- Holds a cable clamp out from the side of a robot's column, where the harness leaves for a moving link.
- Mounting: a vertical face with two M6 threads, one 56 mm above the other. Datum: their middle.
- Clamp: 72 × 24 mm block, two M6 screws 56 apart. Its middle is 152 mm out from the face and its foot 42 mm behind the datum, looking backward. Its long side points away from the column, so that the cable runs vertically.
- The harness flexes above the clamp at every stroke; below, it runs to a grommet fixed on the same column. Allow 50 N in any direction.
- Dusty hall, no washing.
- One per robot, 500 a year.

The clamp's seat stands square to the column's face, so a single right-angle bend joins the two. I cut the blank by laser from 6 mm S355 and fold it once. Six millimetres gives the clamp's M6 screws a full diameter of thread, with no nuts to hold behind.

The foot is 76 mm wide to take the two mounting screws. The arm keeps that width past the bend, where the moment is greatest: 50 N × 152 mm = 7.6 N m, about 17 MPa. Further out it tapers to 32 mm, since the clamp covers only 24 mm along the cable and the harness should be free to bend right beside it.

The clamp's threads lie in line along the arm, 124 and 180 mm out from the column. The outline's corners are rounded and the piece is powder-coated, but the laser leaves square edges, and the coat wouldn't blunt them: a cable or hose that rubs there would be cut. So the outline's edges are rounded to 1 mm on both faces, while the blank is still flat and ahead of coating. The clamp keeps 30 mm of flat for its 24. The threads' rims are left out, as rounding would shorten the threads.

CAD program (OpenSCAD, mm):

```openscad
// Column stay. Its origin is the middle of the mounting holes, on the column's face: x points backward, y down and z out from the column.

$fn = 96;
eps = 0.01;

clearance_6 = 6.6;
clamp_span = 56;

// The strip
t = 6;
radius = 10;
half = 38;
foot = 14;
edge = 1;  // the rounding of the outline's edges, done before folding and coating

// A bent strip: the first leg's length and the bend after it, the last leg's corners, and the clamp's seat on it (along, across, turned)
length = 26;
angle = 90;
tip = [[24, -half, 20], [92, -16, 20], [176, -16, 6], [176, 16, 6], [92, 16, 20], [24, half, 20]];
seat = [136, 0, -90];

bend_centre = t + radius;

// The strip's rounded side, from bottom to top: [inset, height]
side = [
    for (a = [-90:10:0]) [edge * (1 - cos(a)), edge * (1 + sin(a))],
    for (a = [0:10:90]) [edge * (1 - cos(a)), t - edge + edge * sin(a)]
];

function heading(a, b) = atan2(b[1] - a[1], b[0] - a[0]);

// A corner (x, y, radius) between its neighbours, as an arc moved inward by inset
function arc(a, b, c, inset) =
    let (
        start = heading(a, b),
        turn = (heading(b, c) - start + 540) % 360 - 180,
        r = sign(turn) * b[2],
        cut = b[2] * tan(abs(turn) / 2),
        centre = [b[0], b[1]] - cut * [cos(start), sin(start)] + r * [-sin(start), cos(start)],
        steps = $fn / 4
    )
    [for (i = [0:steps])
        let (h = start + turn * i / steps)
        centre + (r - inset) * [sin(h), -cos(h)]];

// An outline drawn anticlockwise through corners. Those without a radius lie on the bend's line, where only the sides are inset.
function outline(corners, inset) =
    let (n = len(corners))
    [for (i = [0:n - 1])
        let (c = corners[i])
        each len(c) < 3
            ? [[c[0], c[1] - sign(c[1]) * inset]]
            : arc(corners[(i + n - 1) % n], c, corners[(i + 1) % n], inset)];

// A flat leg with rounded edges
module leg(corners) {
    rings = [for (s = side) [for (p = outline(corners, s[0])) [p[0], p[1], s[1]]]];
    n = len(rings[0]);
    m = len(rings);
    polyhedron(
        points = [for (ring = rings) each ring],
        faces = [
            [for (i = [0:n - 1]) i],
            [for (i = [n - 1:-1:0]) (m - 1) * n + i],
            for (k = [0:m - 2], i = [0:n - 1])
                let (j = (i + 1) % n, low = k * n, high = low + n)
                each [[low + i, high + i, high + j], [low + i, high + j, low + j]]
        ],
        convexity = 4
    );
}

module bend() {
    rotate([90, 90, 0])
        rotate_extrude(angle = angle)
            polygon([
                for (s = side) [radius + s[1], s[0] - half],
                for (i = [len(side) - 1:-1:0]) [radius + side[i][1], half - side[i][0]]
            ]);
}

// From the first leg's frame to the last leg's
module on_last_leg() {
    translate([length, 0, bend_centre])
        rotate([0, -angle, 0])
            translate([0, 0, -bend_centre])
                children();
}

module hole_pair(d) {
    for (y = [-clamp_span / 2, clamp_span / 2])
        translate([0, y, 0])
            cylinder(d = d, h = 3 * t, center = true);
}

difference() {
    union() {
        leg([[-foot, -half, 6], [length + eps, -half], [length + eps, half], [-foot, half, 6]]);
        translate([length, 0, bend_centre])
            bend();
        on_last_leg()
            leg([[-eps, -half], each tip, [-eps, half]]);
    }

    // The holes' rims stay as cut
    hole_pair(clearance_6);
    on_last_leg()
        translate([seat[0], seat[1], 0])
            rotate([0, 0, seat[2]])
                hole_pair(6);
}
```
